- One of the plain landing legs of a seed-spreading drone; 100 a year.
- Datum: the skid's axis where the leg's axis crosses it. Distances run up the leg.
- Skid: level tube, 30 mm outside. The leg leans 12° from vertical, which puts it 8.5° off square to the skid, seen from the side.
- Socket at the top: 30.3 mm bore, mouth at 444.5 mm, floor at 469.5 mm.
- A 5 mm rod on the leg's axis pulls skid and socket together and must pass freely inside.
- Two rubber sleeves of 30 mm bore grip the leg where it passes through the seed hopper and the body's floor; seed and rain must not get by.
- Worst landing: 300 N straight up at the skid.
- Surroundings: mud, wet seed, sun.

Socket and sleeves call for a smooth 30 mm round, and the rod for a hollow one, so this is stock tube sawn to 463.5 mm. The lean turns 300 N into 62 N across the leg. Over 444.5 mm that is 28 N m at the socket's mouth. A 1 mm wall has a section modulus of 639 mm³, so the stress is 43 MPa, which 6061-T6 carries easily.

The lower end is coped with a 30 mm cutter at the leg's true angle and sits on the skid like a saddle. With the rod drawn tight it cannot slide or turn, and needs no weld or fitting. The saddle's thin points are cut off square, 6 mm above the skid's axis. White paint covers the tube.

The part in FreeCAD (millimetres):

```python
"""Leg."""

import math
import FreeCAD as App
import Part
from FreeCAD import Vector


def sin(degrees):
    return math.sin(math.radians(degrees))


def cos(degrees):
    return math.cos(math.radians(degrees))


BODY_Z = 510
PLATE_T = 2
ROOT_H = 48
LOWER_Z = BODY_Z - ROOT_H / 2 - PLATE_T
LEG_D, LEG_WALL, LEG_LEAN = 30, 1, 12
SKID_Z = LEG_D / 2
LEG_REACH = (LOWER_Z - SKID_Z) / cos(LEG_LEAN)
FOOT_LEAN = math.degrees(math.asin(sin(LEG_LEAN) * cos(45)))  # of a leg along its skid
COPE_Z = 6  # each leg is coped to sit on its skid; the points of the cope are cut off this far over the skid's axis
CUP_FLOOR = 10
LEG_L = round(LEG_REACH - CUP_FLOOR - COPE_Z, 1)


def tube(d, bore, length):
    return Part.makeCylinder(d / 2, length).cut(Part.makeCylinder(bore / 2, length))


FOOT = App.Placement(Vector(0, 0, 0), App.Rotation(Vector(0, 1, 0), -FOOT_LEAN))  # a leg, seen from its skid: z up the leg, from the skid's axis

cope = Part.makeCylinder(LEG_D / 2, 2 * LEG_D, Vector(LEG_D, 0, 0), Vector(-1, 0, 0))
cope = cope.transformed(FOOT.inverse().toMatrix())

leg = tube(LEG_D, LEG_D - 2 * LEG_WALL, LEG_L).translated(Vector(0, 0, COPE_Z))
leg = leg.cut(cope)

result = leg
Part.show(result)
```
